The vertical axis of a desktop screw-locking machine runs behind a folded sheet cover that is open at the top. This part closes that opening, over the motor.
- Axis plate: 83 mm wide, 10 mm thick. Its top edge is the datum and has two M3 threads 50 mm apart, midway in the thickness.
- Cover, inside and before painting: 83 mm wide, its front 75.5 mm ahead of the plate's front face, front corners of 8.5 mm radius. Its rim is 4 mm above the datum. Paint adds 0.07 mm to each face.
- The motor ends 2 mm below the datum. A hand that presses on the front edge with 50 N must not push the part onto it.
- A cable loop moves over the rim, so nothing may stand above it.
- Used indoors; travels sideways at 600 mm/s.
- 300 a year.

Only the axis plate can hold this lid, so it sticks out 75 mm beyond that plate, held by two screws at its rear, and has to be stiff. In 4 mm 6061-T6, 50 N on the front edge bends it 50 × 75³/(3 × 69,000 × 437) ≈ 0.23 mm. The same alloy 1.5 mm thick would go down about 4.4 mm and touch the motor.

Four millimetres also brings the top level with the cover's rim. Countersunk screws keep their heads out of the cable's way, and the plate is thick enough to take the countersinks.

The outline is 82 x 85 mm with 8.5 mm front corners. That leaves 0.5 mm at the sides and front, of which the paint on both parts takes 0.14 mm. The remaining 0.36 mm is enough: the laser cut can be 0.1 mm out and the cover's folds 0.2 mm, together 0.3 mm. A gap of 0.2 mm would look neater, but paint would leave only 0.06 mm of it, and some lids would jam in the cover and scrape its paint.

The shape is flat, so it is laser cut from plate, then drilled and countersunk in a jig, tumbled and powder coated.

The part in CadQuery (millimetres):

```python
"""Z cap."""

import cadquery as cq

SIDES = (-1, 1)
SHEET = 1.5
SEAM = 0.5  # to the cover, before painting; the paint takes 0.14
Z_COVER_W = 86
Z_COVER_Y = 145
Z_COVER_R = 10
Z_PLATE_Y, Z_PLATE_T, Z_PLATE_W, Z_CAP_T = 222, 10, Z_COVER_W - 2 * SHEET, 4
SCREW_KINDS = {
    "Sunk": ("ISO10642", {3: (6.72, 1.86, 2), 4: (8.96, 2.48, 2.5)}),
}
CLEARANCE = {2.5: 2.9, 3: 3.4, 4: 4.5, 5: 5.5, 6: 6.6, 8: 9}


def pair(dx, dy=0, x=0, y=0):
    return [(x + s * dx / 2, y + s * dy / 2) for s in SIDES]


half, front, corner = Z_PLATE_W / 2 - SEAM, Z_COVER_Y + SHEET + SEAM - Z_PLATE_Y, Z_COVER_R - SHEET
cap = (
    cq.Workplane("XY")
    .polyline([(-half, Z_PLATE_T), (-half, front), (half, front), (half, Z_PLATE_T)])
    .close()
    .extrude(Z_CAP_T)
    .edges("|Z and <Y")
    .fillet(corner)
    .faces(">Z")
    .workplane(origin=(0, 0, 0))
    .pushPoints(pair(50, y=Z_PLATE_T / 2))
    .cskHole(CLEARANCE[3], SCREW_KINDS["Sunk"][1][3][0], 90)
)

result = cap
```
